- Keeps a torsion spring centred on the hinge pin of a satellite's antenna whip; eight a year.
- The pin is stainless, Ø2.4 where this part sits, but it widens to 2.52 over the last 0.3 before the hinge's lug.
- The coil's inside diameter is 4.0 with the whip open. Folding winds it 135° tighter, and it closes to 3.8.
- The spring's legs push the coil sideways with about 3 N.
- Along the pin there is 5.6 between the whip's eye and the hinge's lug; the eye can float 0.1 into that.
- The pin goes in last, through a 2.5 bore in the lug, with coil and this part already in place and out of sight.
- Vacuum, with dry lubricant only. It must still turn after months folded.

Left on the bare pin, the coil could move 0.8 off centre and rub there. A plain tube fills most of that gap.

Its outside diameter is governed by the folded state, when the coil closes to 3.8. At 3.6 the sleeve still leaves 0.1 all round, so the spring never grips it. With the whip open the coil can shift by only 0.2. The 2.45 bore turns freely on the 2.4 pin.

A length of 5.2 leaves 0.3 end play even when the eye has floated across, so the sleeve cannot jam the hinge.

The sleeve can't pass the lug's 2.5 bore, so it goes in together with the coil and the pin has to find it blind. Both mouths of the bore are chamfered 0.3 for that. The chamfer also keeps the sleeve off the pin's wider end: against the lug the mouth is 3.05 wide, and the pin 2.52.

Phosphor bronze runs well against stainless steel with dry lubricant and is unlikely to cold-weld to it. The sleeve is drilled and parted from bar, then faced to length.

The model, in FreeCAD:

```python
"""Spring sleeve. The whip spring's mandrel. It goes in with the coil, since it wouldn't pass the pin's seat."""

import FreeCAD as App
import Part
from FreeCAD import Vector

LEAD_IN = 0.3
SPRING_SLEEVE_D, SPRING_SLEEVE_BORE, SPRING_SLEEVE_L = 3.6, 2.45, 5.2  # on the pin's arbor; it keeps the coil centred

sleeve = Part.makeCylinder(SPRING_SLEEVE_D / 2, SPRING_SLEEVE_L)
sleeve = sleeve.cut(Part.makeCylinder(SPRING_SLEEVE_BORE / 2, SPRING_SLEEVE_L))
bore_edges = [e for e in sleeve.Edges
              if isinstance(e.Curve, Part.Circle) and abs(e.Curve.Radius - SPRING_SLEEVE_BORE / 2) < 1e-4]
sleeve = sleeve.makeChamfer(LEAD_IN, bore_edges)

result = sleeve
Part.show(result)
```
